Design the driven gear of the first stage in a mixer gearbox, where a 23-tooth right-hand helical pinion (normal module 1.25, helix 20°, pressure angle 20°, face 16 mm) turns a shaft 42.57 mm away at about 970 rpm. The gear sits on a 14.98 mm seat, between a 19 mm shoulder and a retaining ring 14 mm apart, centred on the pinion's face, and drives through a 5 × 5 × 10 mm key whose top is 9.5 mm from the shaft's axis. It must pass through an opening of 33 mm radius about its own axis at assembly, carry 9 N m in a jam in either direction, and run in fluid grease; the yearly number is 1,500.

A transverse module of 1.25 / cos 20° = 1.330 and a centre distance of 42.57 mm make 64 teeth in the pair, so this gear has 41. They are left-handed, to mesh with the right-hand pinion. The tip diameter is 57 mm, which passes the 66 mm wide opening.

The gear is a plain disc 14 mm wide, filling the space between shoulder and ring. The pinion overlaps it by 1 mm on each side, so small endwise errors don't shorten the contact. It needs no hub, because the 10 mm key fits inside that width. At a jam the key carries 9 / 0.0075 = 1.2 kN. The keyway is 5.06 mm wide and stands 0.3 mm clear of the key's top, so the bore alone centres the gear.

The steel is 16MnCr5, turned, broached, hobbed, case hardened against tooth wear and ground. Chamfers of 0.5 mm lead the bore on to its seat.

The model, in FreeCAD:

```python
"""Counter gear."""

from math import acos, cos, degrees, pi, radians, sin, sqrt, tan
import FreeCAD as App
import Part
from FreeCAD import Vector

MODULE, HELIX, PRESSURE_ANGLE, BACKLASH = 1.25, 20, 20, 0.08
COUNTER_TEETH = 41
FACE_MODULE = MODULE / cos(radians(HELIX))
KEY_PLAY = 0.06
EDGE = 0.5
COUNTER_FACE = (37, 51)
COUNTER_SEAT = 15
COUNTER_KEY = (5, 10, 4.5)
COUNTER_KEYWAY = 9.8
SPINDLE_END = 298


def polar(r, angle):
    return Vector(r * cos(radians(angle)), r * sin(radians(angle)), 0)


def keyed_bore(part, d, width, height):
    bore = Part.makeCylinder(d / 2, SPINDLE_END)
    keyway = Part.makeBox(height, width, 2 * SPINDLE_END, Vector(0, -width / 2, -SPINDLE_END))
    part = part.cut(bore)
    rims = [
        e for e in part.Edges
        if isinstance(e.Curve, Part.Circle) and abs(e.Curve.Radius - d / 2) < 1e-4
    ]
    return part.makeChamfer(EDGE, rims).cut(keyway)


def lead(teeth):
    return pi * FACE_MODULE * teeth / tan(radians(HELIX))


def spline(points):
    curve = Part.BSplineCurve()
    curve.interpolate(points)
    return curve.toShape()


def helical(teeth, face, hand):
    """Involute teeth, right-handed for hand = 1; a tooth stands on +x in the middle of the face."""
    r, width = FACE_MODULE * teeth / 2, face[1] - face[0]
    base = r / sqrt(1 + (tan(radians(PRESSURE_ANGLE)) / cos(radians(HELIX))) ** 2)
    root, tip, twist = r - 1.25 * MODULE, r + MODULE, hand * 360 * width / lead(teeth)

    def involute(at):
        angle = acos(min(base / at, 1))
        return degrees(tan(angle) - angle)

    half = 90 / teeth - degrees(BACKLASH / 2 / r) + involute(r)
    flank = [(at, half - involute(at)) for at in (root + (tip - root) * k / 5 for k in range(6))]
    outline = []
    for k in range(teeth):
        middle = 360 * k / teeth - twist / 2
        rising = [polar(at, middle - a) for at, a in flank]
        falling = [polar(at, middle + a) for at, a in flank[::-1]]
        outline += [
            spline(rising),
            Part.Arc(rising[-1], polar(tip, middle), falling[0]).toShape(),
            spline(falling),
            Part.Arc(
                falling[-1],
                polar(root, middle + 180 / teeth),
                polar(root, middle + 360 / teeth - flank[0][1]),
            ).toShape(),
        ]

    axis = Part.Wire([Part.LineSegment(Vector(0, 0, 0), Vector(0, 0, width)).toShape()])
    helix = Part.Wire(Part.makeHelix(lead(teeth), width, r, 0, hand < 0))
    sweep = Part.BRepOffsetAPI.MakePipeShell(axis)
    sweep.setAuxiliarySpine(helix, True, 0)
    sweep.add(Part.Wire(outline))
    sweep.build()
    sweep.makeSolid()
    return sweep.shape().translated(Vector(0, 0, face[0]))


gear = helical(COUNTER_TEETH, COUNTER_FACE, -1)
result = keyed_bore(gear, COUNTER_SEAT, COUNTER_KEY[0] + KEY_PLAY, COUNTER_KEYWAY)
Part.show(result)
```
